The turret under a toy car has an upright drive shaft and a level axle that cross at right angles. This gear turns the axle.

- Pinion on the upright shaft: 10 teeth, module 0.5, 20°, shifted out by 0.3 of the module, 4 mm wide. Its lower face is 3.2 mm above the axle's centre.
- Ratio: 2.2 to 1.
- Axle: 2 mm steel, turning with the gear, and knurled under it for 4 mm either side of the pinion's axis.
- The gear runs between two side walls of the turret, 5.0 mm either side of the pinion's axis. They must keep it in mesh: the axle may shift by less than 0.2 mm either way, or its wheels rub on the turret.
- Torque: up to 29 N mm when the motor stalls.
- Greased for life, in a closed case.
- One to a toy, 100,000 a year.

A crown gear meshes with the plain spur pinion, which can then float along its own shaft; a bevel pair would need both gears set exactly. The ratio asks for 22 teeth.

The hub does the locating. It is 9.7 mm long in a space of 10 mm, so the gear can shift by only 0.15 mm either way, and the teeth stay in mesh without washers. At 4.6 mm across it passes 0.9 mm under the pinion.

The teeth stand on a web 1.3 mm thick and 13.9 mm across. They are 1.4 mm wide from the inside outward, because farther out the tooth form runs to a point. At 29 / 5.5 = 5.3 N on the tip of a tooth 1 mm high and 1 mm thick, the root sees about 23 MPa. Acetal yields near 65.

It is moulded, since the tooth form changes across its width and would be slow to cut. The 1.96 mm bore presses on the axle.

The model, in build123d:

```python
"""Axle crown. It turns about z, with the back of its web on z = 0 and its teeth up; the pinion's axis crosses z at 4.57."""

import math
from build123d import *

DRAFT = 0.7  # degrees, on ribs, bosses and inner walls
GEAR_BORE = 1.96
MODULE, SHIFT, BACKLASH = 0.5, 0.3, 0.14
PINION = 10
AXLE_CROWN = 22
HUB = 4.6
BOX_WALL = 1.5
CASE_Y = 6.5
PRESSURE = math.radians(20)
CROWN_WEB, CROWN_ROOT, CROWN_TIP = 1.3, 0.62, 0.4
CROWN_PITCH = CROWN_WEB + CROWN_ROOT  # above its back
CROWN_OFFSET = MODULE * (PINION / 2 + SHIFT)  # from there to the pinion's axis
AXLE_CROWN_Y = CROWN_OFFSET + CROWN_PITCH
AXLE_CROWN_HUB = (AXLE_CROWN_Y - (CASE_Y - BOX_WALL - 0.15), AXLE_CROWN_Y + CASE_Y - BOX_WALL - 0.15)


def outline(path):
    """A closed face through corners; a list among them is a smooth curve."""
    runs = [step if isinstance(step, list) else [step] for step in path]
    edges = []
    for run, following in zip(runs, runs[1:] + runs[:1]):
        if len(run) > 1:
            edges.append(Edge.make_spline([Vector(*p) for p in run]))
        if math.dist(run[-1], following[0]) > 1e-6:
            edges.append(Edge.make_line(run[-1], following[0]))
    return upright(Face(Wire(edges)))


def upright(face):
    return face if face.normal_at().Z > 0 else -face


def post(centre, d, root, tip, draft=DRAFT, plane=Plane.XY):
    """A round boss or hole, d across at its root."""
    high = abs(tip - root)
    base = Plane((*centre, root), (1, 0, 0), (0, 0, 1 if tip > root else -1))
    solid = Solid.make_cone(d / 2, d / 2 - high * math.tan(math.radians(draft)), high, base) if draft else Solid.make_cylinder(d / 2, high, base)
    return plane * solid


def bore(centre, d, mouth, end, lead=0.3, plane=Plane.XY):
    """A hole with a lead-in at its mouth. A deep one goes on with draft."""
    way, deep = 1 if end > mouth else -1, abs(end - mouth)
    plain = deep if deep <= 2.5 * d else lead + 2
    floor = [(d / 2 - (deep - plain) * math.tan(math.radians(DRAFT)), end)] if plain < deep else []
    section = outline([(0, mouth - way * 0.1), (d / 2 + lead + 0.1, mouth - way * 0.1), (d / 2, mouth + way * lead), (d / 2, mouth + way * plain), *floor, (0, end)])
    return plane * Solid.revolve(Plane.XZ * section, 360, Axis.Z).translate((*centre, 0))


def cut(*solids):
    for solid in solids:
        add(solid, mode=Mode.SUBTRACT)


def half_tooth(count, shift, radius, thin=0.0):
    """Half the angle that an involute tooth takes up at a radius, in radians."""
    pitch, involute = MODULE * count / 2, lambda a: math.tan(a) - a
    at = math.acos(min(pitch * math.cos(PRESSURE) / radius, 1))
    return (MODULE * (math.pi / 2 + 2 * shift * math.tan(PRESSURE)) - thin) / (2 * pitch) + involute(PRESSURE) - involute(at)


def pressed_bore(low, high):
    return bore((0, 0), GEAR_BORE, low, (low + high) / 2), bore((0, 0), GEAR_BORE, high, (low + high) / 2)


count = AXLE_CROWN
hub = AXLE_CROWN_HUB

pitch, rings = MODULE * count / 2, []
for radius in (pitch - 0.1, pitch + 1.3):
    rolling = radius * PINION / count
    slope = math.tan(math.acos(MODULE * PINION / 2 * math.cos(PRESSURE) / rolling))
    half = math.pi * radius / count - rolling * half_tooth(PINION, SHIFT, rolling) - BACKLASH / 2
    level = CROWN_PITCH + CROWN_OFFSET - rolling
    top = min(CROWN_PITCH + CROWN_TIP, level + (half - 0.13) / slope)
    width = lambda z: min(half - (z - level) * slope, math.pi * radius / count - 0.12)
    rings.append(Wire.make_polygon([(radius, way * width(z), z) for z, way in ((CROWN_WEB - 0.1, -1), (top, -1), (top, 1), (CROWN_WEB - 0.1, 1))]))
tooth = Solid.make_loft(rings, ruled=True)
with BuildPart() as gear:
    add(post((0, 0), 2 * radius + 0.3, 0, CROWN_WEB, 0))
    add([tooth.rotate(Axis.Z, 360 * k / count) for k in range(count)])
    add([post((0, 0), HUB, 0.5, hub[0]), post((0, 0), HUB, 0.5, hub[1])])
    cut(*pressed_bore(*hub))

result = gear.part
```
